The lower front of a greenhouse cart's body needs closing against splashes and stones. Heights are from the floor, y is rearward from the deck's middle, and x is from the centre line.
- Upper seat: side-wall flanges at y −373.5, M5 nuts at x ±164, height 214.
- Lower seat: the floor pan's upturned lip at y −310.5, M5 nuts at x −164, 0 and 164, height 94.5.
- Between them the side walls' edges slope from y −366.5, height 198, to y −310, height 184, then drop upright to the pan's lip; sponge strips along both stretches need pressing.
- Another panel begins above, at height 227.3, with its face at y −375. A sponge strip 296 x 15 x 5, stuck to the lower panel's back between the flanges, covers the seam.
- The walls' outer faces are at x ±178.
- The pan's underside is at 85, with screw heads 2.75 below it; nothing may hang under 70.
- It comes off for service. 30 a year.

The two seats lie 63 mm apart in depth, so the panel steps back. One sheet with two opposite bends does this without a seam in the splash zone. I use 1.5 mm 304, cut by laser and folded; it carries no load beyond knocks and the strips' pressure.

The slope between the bends and the upright below it follow the walls' edges and press the sponge along its whole length. The panel is 356 mm wide, flush with both walls. Its top edge stops at 226.7, which leaves a 0.6 mm seam to the panel above.

The bottom edge hangs to 82, 3 mm below the pan, so it hides the pan's edge and shields the screw heads from whatever comes from ahead. Five 5.5 mm holes take M5 screws from the front, so the panel comes off without reaching inside.

The part in FreeCAD (millimetres):

```python
"""Chin panel."""

import math
import FreeCAD as App
import Part
from FreeCAD import Vector

LEFT, RIGHT = SIDES = (1, -1)
REAR = Vector(0, 1, 0)
OUT = Vector(1, 0, 0)
SKIN = 1.5
BEND_R = 1.5
SEAM = 0.3  # from the seam's middle to each panel's edge
CLEAR = {5: 5.5}
HALF_L = 375
CORE_X = 178
SKIRT_Z = 198
SEAM_Z = 227
CHIN_Y, CHIN_TOP, CLEARANCE = -312, 182, 82
SCREW_X = 164

CHIN_SCREWS = [Vector(side * SCREW_X, -HALF_L, 214) for side in SIDES]
SILL_SCREWS = [Vector(x, CHIN_Y, 94.5) for x in (-SCREW_X, 0, SCREW_X)]


def fillet_corners(solid, corners, radius):
    """Round the bend edges whose middles are at the given corners."""
    edges = [e for e in solid.Edges if any(e.CenterOfMass.distanceToPoint(c) < 0.01 for c in corners)]
    return solid.makeFillet(radius, edges)


# Section at x = 0: the front face, and the back face one skin behind it
bend = math.atan2(CHIN_Y + HALF_L, SKIRT_Z - CHIN_TOP)
mitre = Vector(0, SKIN, SKIN * math.tan(bend / 2))
front = [
    Vector(0, -HALF_L, SEAM_Z - SEAM),
    Vector(0, -HALF_L, SKIRT_Z),
    Vector(0, CHIN_Y, CHIN_TOP),
    Vector(0, CHIN_Y, CLEARANCE),
]
back = [front[0] + REAR * SKIN, front[1] + mitre, front[2] + mitre, front[3] + REAR * SKIN]

profile = Part.Face(Part.makePolygon(front + back[::-1] + front[:1]))
profile.translate(OUT * -CORE_X)
panel = profile.extrude(OUT * (2 * CORE_X))

# The two bends turn opposite ways
panel = fillet_corners(panel, [front[1], back[2]], BEND_R + SKIN)
panel = fillet_corners(panel, [back[1], front[2]], BEND_R)

holes = [
    Part.makeCylinder(CLEAR[5] / 2, 3 * SKIN, at - REAR * SKIN, REAR)
    for at in CHIN_SCREWS + SILL_SCREWS
]
result = panel.cut(holes)
Part.show(result)
```
